- Mounts a 35 Nm nutrunner in its station and holds the rear bearings of its output shaft.
- Datum: the joint face with the measuring unit behind; forward is toward the screw.
- Measuring unit: 35 mm bore, 9 mm of it free for this part; M6 threads 25.5 mm either side of the axis. A 4 mm dowel stands 5 mm proud, 21 mm from the axis and, seen from the front, 20 degrees clockwise from the screws' line. Oil mist must not enter this joint.
- Station plate in front: about 25 mm thick, 35 mm bore. The same two M6 screws clamp plate, flange and unit together.
- Two bearings, 20 × 27 × 4 mm, lie from 3 to 11 mm forward.
- A guard tube enters from the front: 28 mm pilot from 19 mm, M30 × 1 thread from 24 to 32 mm.
- Reaction torque 35 Nm, both ways. 1,500 a year.

Two bores of 35 mm must line up through this piece, so it has a 34.97 mm spigot behind and a 34.97 mm pilot, 24 mm long, in front. It is turned from C45 bar, the ears are milled, and it is nickel-plated with the seats masked.

The spigot has an O-ring groove against oil mist. The two ears are 10 mm thick and tangent to the 40 mm barrel, so metal is added only where the screws pass.

The dowel takes 35 / 0.021 = 1,670 N. Its slot is 4.03 mm wide, a close fit in the turning direction, but 4.6 mm long radially, so that spigot and dowel do not fight over the centre. At 5.5 mm deep it keeps the dowel off the bottom.

Inside, the bearings rest on a shoulder and a retaining ring closes them in. The tube's pilot bore and thread follow from the front, so the tube is centred by its pilot and only held by its thread.

CAD program (FreeCAD, mm):

```python
"""Output flange.

Places along the axis are stations, in mm from the motor's rear face; the joint face is station 389 (EARS_END).
The solid's z points forward from the spigot's rear end, station 382, so the joint face is at z = 7.
"""

import math
import FreeCAD as App
import Part
from FreeCAD import Vector


class Step:
    def __init__(self, d, to, lead=0, trail=0, pitch=False):
        self.d, self.to, self.lead, self.trail, self.pitch = d, to, lead, trail, pitch


class Turned:
    def __init__(self, start, outside, inside):
        self.start, self.outside, self.inside = start, outside, inside


class Bearing:
    def __init__(self, name, bore, d, width, land):
        self.name, self.bore, self.d, self.width, self.land = name, bore, d, width, land


class SnapRing:
    def __init__(self, name, groove, thick, wide):
        self.name, self.groove, self.thick, self.wide = name, groove, thick, wide


class Thread:
    def __init__(self, d, pitch, clearance):
        self.d, self.pitch, self.clearance = d, pitch, clearance


EDGE = 0.3
LEAD_IN = 0.5
PILOT_PLAY = 0.03
CLIP_PLAY = 0.1
FINE_PITCH, RELIEF, RELIEF_OVER = 1, 2, 0.4
CORD_DEPTH = 1.15
CORD_GROOVE = 2
M6 = Thread(6, 1, 6.6)
B6003 = Bearing("ball bearing 6003-2Z C3 17x35x10", 17, 35, 10, 22.8)
B6704 = Bearing("ball bearing 6704-2RS 20x27x4", 20, 27, 4, 22.4)
SB27 = SnapRing("SB 27", 27.8, 1.2, 1.75)


def slot_of(ring):
    """The width of a snap ring's groove."""
    return ring.thick + CLIP_PLAY


BARREL_D = 40
EARS_END = 389
EAR_R, EAR_TIP, EAR_ANGLE, EAR_SCREW_R, EAR_CHAMFER = 32, 9, 135, 25.5, 0.7
DOWEL_D = 4
DOWEL_R = 21
DOWEL_ANGLE = 115
DOWEL_SLOT = 4.6
DOWEL_SLOT_DEPTH = 5.5
PIN_SLIP = 0.03
OUTPUT_START, OUTPUT_CORD_AT, OUTPUT_FACE, PILOT_D, PILOT_END = 382, 384, 399, 35, 423
DIMPLE_D, DIMPLE_AT, DIMPLE_ANGLE = 2, 418, 84
TUBE_START, TUBE_BORE, TUBE_PILOT_D, TUBE_THREAD_D, TUBE_THREAD_AT = 408, 25, 28, 30, 413
OUTPUT_BEARING_AT, OUTPUT_BEARINGS = 392, 2
OUTPUT_BEARING_END = OUTPUT_BEARING_AT + OUTPUT_BEARINGS * B6704.width
OUTPUT_FLANGE = Turned(OUTPUT_START, [
    Step(B6003.d - PILOT_PLAY, OUTPUT_CORD_AT, lead=LEAD_IN), Step(B6003.d - 2 * CORD_DEPTH, OUTPUT_CORD_AT + CORD_GROOVE), Step(B6003.d - PILOT_PLAY, EARS_END),
    Step(PILOT_D - PILOT_PLAY, PILOT_END, trail=EDGE)], [
    Step(B6704.d, OUTPUT_BEARING_AT - slot_of(SB27), lead=LEAD_IN), Step(SB27.groove, OUTPUT_BEARING_AT), Step(B6704.d, OUTPUT_BEARING_END),
    Step(TUBE_BORE, TUBE_START - 0.5), Step(TUBE_PILOT_D, TUBE_THREAD_AT - 0.5, trail=EDGE), Step(TUBE_THREAD_D + RELIEF_OVER, TUBE_THREAD_AT - 0.5 + RELIEF),
    Step(TUBE_THREAD_D, PILOT_END, trail=EDGE, pitch=FINE_PITCH)])


def polar(r, angle):
    return r * math.cos(math.radians(angle)), r * math.sin(math.radians(angle))


def contour(start, steps, side):
    """(r, z) along the outside (side 1) or the bore (side -1) of a turned piece."""
    points, z = [], 0
    for step in steps:
        r, end = step.d / 2, step.to - start
        points += [(r - side * step.lead, z), (r, z + step.lead), (r, end - step.trail), (r - side * step.trail, end)]
        z = end
    return [p for k, p in enumerate(points) if k == 0 or math.dist(p, points[k - 1]) > 1e-6]


def revolved(start, steps, side):
    """The solid between the axis and a contour."""
    points = [(0, 0)] + contour(start, steps, side) + [(0, steps[-1].to - start), (0, 0)]
    section = Part.Face(Part.makePolygon([Vector(r, 0, z) for r, z in points]))
    return section.revolve(Vector(0, 0, 0), Vector(0, 0, 1), 360)


def ear_outline():
    """The barrel's circle with two ears tangent to it."""
    reach = math.hypot(EAR_R, EAR_TIP / 2)
    x, y = polar(BARREL_D / 2, math.degrees(math.atan2(EAR_TIP / 2, EAR_R) + math.acos(BARREL_D / 2 / reach)))
    edges = []
    for way in (1, -1):
        corners = [Vector(way * x, -way * y, 0), Vector(way * EAR_R, -way * EAR_TIP / 2, 0),
                   Vector(way * EAR_R, way * EAR_TIP / 2, 0), Vector(way * x, way * y, 0)]
        edges += [Part.LineSegment(a, b).toShape() for a, b in zip(corners, corners[1:])]
        edges.append(Part.Arc(corners[-1], Vector(0, way * BARREL_D / 2, 0), Vector(-way * x, way * y, 0)).toShape())
    return Part.Face(Part.Wire(edges)).rotated(Vector(0, 0, 0), Vector(0, 0, 1), EAR_ANGLE)


def edges_at(shape, z):
    return [e for e in shape.Edges if abs(e.CenterOfMass.z - z) < 1e-4]


EAR_SCREWS = [polar(EAR_SCREW_R, EAR_ANGLE + turn) for turn in (0, 180)]


def dowel_slot():
    r = (DOWEL_D + PIN_SLIP) / 2
    near, far = DOWEL_R - DOWEL_SLOT / 2 + r, DOWEL_R + DOWEL_SLOT / 2 - r
    slot = Part.Wire([
        Part.LineSegment(Vector(near, -r, 0), Vector(far, -r, 0)).toShape(),
        Part.Arc(Vector(far, -r, 0), Vector(far + r, 0, 0), Vector(far, r, 0)).toShape(),
        Part.LineSegment(Vector(far, r, 0), Vector(near, r, 0)).toShape(),
        Part.Arc(Vector(near, r, 0), Vector(near - r, 0, 0), Vector(near, -r, 0)).toShape()])
    return Part.Face(slot).rotated(Vector(0, 0, 0), Vector(0, 0, 1), DOWEL_ANGLE)


joint_z, face_z = EARS_END - OUTPUT_START, OUTPUT_FACE - OUTPUT_START
ears = ear_outline().translated(Vector(0, 0, joint_z)).extrude(Vector(0, 0, face_z - joint_z))
ears = ears.makeChamfer(EAR_CHAMFER, edges_at(ears, joint_z))
ears = ears.makeChamfer(EDGE, edges_at(ears, face_z))

flange = ears.fuse(revolved(OUTPUT_FLANGE.start, OUTPUT_FLANGE.outside, 1)).removeSplitter()
flange = flange.cut(revolved(OUTPUT_FLANGE.start, OUTPUT_FLANGE.inside, -1))
for x, y in EAR_SCREWS:
    flange = flange.cut(Part.makeCylinder(M6.clearance / 2, PILOT_END - OUTPUT_START, Vector(x, y, 0)))
flange = flange.cut(dowel_slot().translated(Vector(0, 0, joint_z)).extrude(Vector(0, 0, DOWEL_SLOT_DEPTH)))
dimple_depth = 0.3 * DIMPLE_D
dimple_tip = Vector(*polar(PILOT_D / 2 - dimple_depth, DIMPLE_ANGLE), DIMPLE_AT - OUTPUT_START)
flange = flange.cut(Part.makeCone(0, DIMPLE_D / 2, dimple_depth, dimple_tip, Vector(*polar(1, DIMPLE_ANGLE), 0)))

result = flange.removeSplitter()
Part.show(result)
```
